Inside two sheet steel cabinets, the equipment sits on a removable mounting plate. It needs a pair of supports on the cabinet's back wall, one under each long edge. You are designing that support, which is fitted before painting.

From the plate's centre:

- The plate is 480 × 1660 mm and 3.4 mm thick. Its holes for M6 × 12 screws are 225 mm to either side, at heights −790, −460, 130 and 720 mm.
- The cabinet is 1736 mm high inside.
- Screw ends and press nuts stand up to 7 mm out of the plate's back and must not touch the wall.

A loaded plate weighs up to 60 kg and hangs upright. It is taken out for service, so the threads must last. Each machine uses four supports, which makes 160 a year.

Flat bar of 20 × 10 mm in S235 is support, spacer and thread in one. Its 10 mm thickness holds the plate clear of the wall, 3 mm more than the longest screw end needs.

The same thickness gives the M6 screws a real thread. After the plate, 8.6 mm of a 12 mm screw are left, so more than eight turns engage and the tip stops short of the wall. Tapping the cabinet's thin sheet would give two turns or so. With eight screws a plate, 60 kg puts about 75 N on each.

The bar is 1660 mm long, as long as the plate, so the edge is backed all the way and does not drum. 38 mm stay free at each end of the cabinet. The four holes are drilled and tapped in a jig, so every bar fits either edge.

CAD program (OpenSCAD, mm):

```openscad
// Plate rail.

$fn = 96;
eps = 0.01;

PLATE_SIZE = [480, 1660];
PLATE_RAIL = [20, 10];
PLATE_SCREWS_Z = [-790, -460, 130, 720];

// Welded down a cabinet's back, it carries an edge of the mounting plate along its whole height.
module plate_rail() {
    wide = PLATE_RAIL[0];
    thick = PLATE_RAIL[1];
    difference() {
        cube([wide, thick, PLATE_SIZE[1]], center = true);
        for (z = PLATE_SCREWS_Z)
            translate([0, 0, z])
                rotate([90, 0, 0])
                    cylinder(d = 6, h = thick + 2 * eps, center = true);  // tapped M6
    }
}

plate_rail();
```
